In a 500 V DC combiner box, the wires of one pole meet in this conductor. Each box has two, so 6,000 are needed a year.

- Joins six 4 mm² string wires, one 6 mm² surge lead and one 16 mm² output link, one wire to each clamp. The 16 mm² end needs a round entry of 7 mm.
- Wires may come from either long side, and are tightened from the top.
- Total current 63 A, 10.5 A a string. With the link off centre, up to 42 A passes along the bar.
- It lies midway between two earthed M5 screws, 104 mm apart on its long axis. Live metal must stay at least 8 mm from their shanks.
- The insulating support and cover will be shaped to suit it.
- Warm, dry air inside a closed box.

Eight clamps have to fit in 104 − 5 − 16 = 83 mm. Entries of 7 mm at a pitch of 10 leave 3 mm walls between them and make a bar 81 mm long, 9 mm clear of each screw shank.

Free-cutting brass suits a part that is mostly drilled and tapped: it is sawn from 10 × 15 mm stock, drilled, tapped M5 and tinned. All eight entries are 7 mm, so any wire can go in any place, and they run right through, so it can come from either side.

The entries lie low, centred 5.5 mm above the underside. That leaves 2 mm of metal beneath and 6 mm above for the clamp screw's thread.

The weakest section is at a clamp: 150 − 70 for the entry − 30 for the screw hole = 50 mm². At 42 A that is 0.84 A/mm², a light load.

CAD program (OpenSCAD, mm):

```openscad
// Busbar.

$fn = 96;

BAR_W = 10;
BAR_H = 15;
WAYS = 8;
WAY_PITCH = 10;
WAY_D = 7;
WAY_Z = 5.5;
CLAMP_SCREW = 5;
BAR_L = WAYS * WAY_PITCH + 1;
eps = 0.01;

function ways(count) = [for (k = [0 : count - 1]) (k - (count - 1) / 2) * WAY_PITCH];

module busbar(length = BAR_L, count = WAYS) {
    difference() {
        translate([-length / 2, -BAR_W / 2, 0])
            cube([length, BAR_W, BAR_H]);
        for (x = ways(count))
            translate([x, 0, WAY_Z]) {
                rotate([90, 0, 0])
                    cylinder(d = WAY_D, h = BAR_W + 2 * eps, center = true);
                cylinder(d = CLAMP_SCREW, h = BAR_H);
            }
    }
}

busbar();
```
